On a bank kiosk, glowing bars show the visitor which unit to use next. This is the short bar, used twice per kiosk, so 1,000 a year.

Its job is to fill a slot and spread the light of a small cyan LED strip evenly over its face.

- Slot, in both places: 50.1 x 6.1 mm with fully round ends, through a 4 mm wall.
- First place: the bar's face stands 1 mm proud of the wall.
- Second place: the face is level with the wall's front, inside a field sunk by 0.8 mm.
- LED strip: 40 x 4 mm, bonded to the back of the bar. It must not be pinched by the wall.
- Touched by fingers and wiped with cleaner.

The bar must pass light and fit a slot closely, and it is the same all through its depth. So I cut it from cyan acrylic sheet by laser. The sheet must be the light-scattering (opal) kind, since through clear sheet the single LEDs would show as bright dots. The beam leaves a smooth, clear edge, and no mould is needed for so small a part. It also leaves stress in that edge, which a cleaner with alcohol can craze. So the cut bars are annealed at about 80 °C for at least two hours and cooled slowly, before they are bonded.

The outline is 50 x 6 mm with round ends, 0.1 mm smaller than the slot. That leaves no visible gap once it is bonded, but the cut and the moulded slot can each stray by about 0.1 mm, so a bar could jam. The first bars are therefore tried in both finished slots, and the beam's offset is set so that they push in by hand.

The thickness is 5 mm. In the first place the face then stands 1 mm proud while the back is level with the rear of the 4 mm wall. In the second the back stands 1 mm out. In both the LED strip lies on a free surface and is not pinched. The depth also lets light from the 40 mm strip spread towards the ends. Front and back are alike, so it fits either way round.

The model, in build123d:

```python
"""Short light guide."""

from build123d import *

FACE_Y = -198
ID_POCKET = (-104.5, 970, 136, 68)
PIN_HOOD = (53, 968, 135, 82)
READER = (-98, 868.5, 103, 71)
DISPENSER = (53, 868.5, 115, 71)
PRINTER = (-24.5, 754, 102, 100)
LIGHTS = {"id": (ID_POCKET[0], 996, 75, FACE_Y + 7), "pin": (PIN_HOOD[0], 1002, 75, FACE_Y - 1), "reader": (READER[0], 893, 50, FACE_Y - 1), "printer": (PRINTER[0], 815, 50, FACE_Y), "dispenser": (DISPENSER[0], 847, 100, FACE_Y - 1)}
LIGHT_H, LIGHT_T = 6, 5
length = LIGHTS["reader"][2]

with BuildPart() as guide:
    with BuildSketch():
        SlotOverall(length, LIGHT_H)
    extrude(amount=LIGHT_T)

result = guide.part
```
